To restore the zero of a robot's base joint, a fitter drops an 8 mm pin through the turning deck into a hole in the fixed base. This part guides the pin, and 300 are needed a year. It hangs under the deck's machined face, which is the datum. The pin stands 289 mm from the turning axis, and the base's hole begins 104 mm below the face. As the deck turns, the part passes over a fixed stop that comes up to 64 mm below the face, out to a radius of 306 mm. A taller horn on that stop reaches a radius of 257 mm. The guide must return to the same place if it is ever removed. Only the pin's hand force loads it, in dust.

The pin has to be held straight and close to the base, so the guide is as long as the room allows: 62 mm, which passes 2 mm above the fixed stop. The last 42 mm to the base is free.

In plan it is 40 mm square and reaches inward to a radius of 259 mm, outside the stop's horn. Mild steel is enough, as nothing but the pin loads it. It is sawn from bar, milled, and reamed 8 mm right through.

Two M8 threads in the top hold it from above the deck. Two 6 mm dowels, 18 mm apart, fix its place, and their holes are held to 0.015 mm. On a radius of 289 mm, an error of 0.03 mm turns the joint by only 0.006°.

CAD program (FreeCAD, mm):

```python
"""Zeroing block, drawn upside down: z = 0 is its top, which meets the deck's face, and z points down to the base.
The origin lies 279 mm from the turning axis, and x points away from that axis."""

import math
import FreeCAD as App
import Part
from FreeCAD import Vector

REAM_ROOM = 0.5  # drilled beyond a reamer
PITCH = {3: 0.5, 4: 0.7, 5: 0.8, 6: 1, 8: 1.25, 10: 1.5, 12: 1.75, 16: 2, 20: 2.5}
TAP_DRILL = {3: 2.5, 4: 3.3, 5: 4.2, 6: 5, 8: 6.8, 10: 8.5, 12: 10.2, 16: 14}

ZERO_PIN_D, ZERO_PIN_R = 8, 289  # the pin's diameter, and its distance from the turning axis
ZERO_BLOCK_R = 279
ZERO_PIN, ZERO_SCREWS, ZERO_DOWELS, ZERO_DOWEL = [(ZERO_PIN_R - ZERO_BLOCK_R, 0)], [(1, -9), (1, 9)], [(-13, -9), (-13, 9)], (6, 20)


def drill_point(d):
    return d / 2 / math.tan(math.radians(59))


def reamer_drill(d):
    return d - 0.3 if d < 13 else round(d) - 0.5


def bore(d, depth, drill, deep):
    """A drilled hole with its drill point, widened to d down to depth."""
    wide = Part.makeCylinder(d / 2, depth + 1, Vector(0, 0, -1))
    core = Part.makeCylinder(drill / 2, deep)
    point = Part.makeCone(drill / 2, 0, drill_point(drill), Vector(0, 0, deep))
    return wide.fuse([core, point])


def tapped(m, depth):
    return bore(m, depth, TAP_DRILL[m], depth + 2.5 * PITCH[m])


def reamed(d, depth):
    return bore(d, depth, reamer_drill(d), depth + REAM_ROOM)


ZERO_W, ZERO_H, ZERO_R = 40, 62, 3  # the block guides the base joint's zeroing pin from the deck toward the base
ZERO_THREADS = tapped(8, 18)
ZERO_GUIDE = Part.makeCylinder(ZERO_PIN_D / 2, ZERO_H + 2, Vector(0, 0, -1))
ZERO_PIN_HOLES = reamed(ZERO_DOWEL[0], ZERO_DOWEL[1] / 2)

guide = Part.makeBox(ZERO_W, ZERO_W, ZERO_H, Vector(-ZERO_W / 2, -ZERO_W / 2, 0))
guide = guide.makeFillet(ZERO_R, [e for e in guide.Edges if abs(e.CenterOfMass.z - ZERO_H / 2) < 0.01])
for tool, places in (ZERO_THREADS, ZERO_SCREWS), (ZERO_GUIDE, ZERO_PIN), (ZERO_PIN_HOLES, ZERO_DOWELS):
    for x, y in places:
        guide = guide.cut(tool.translated(Vector(x, y, 0)))

result = guide.removeSplitter()
Part.show(result)
```
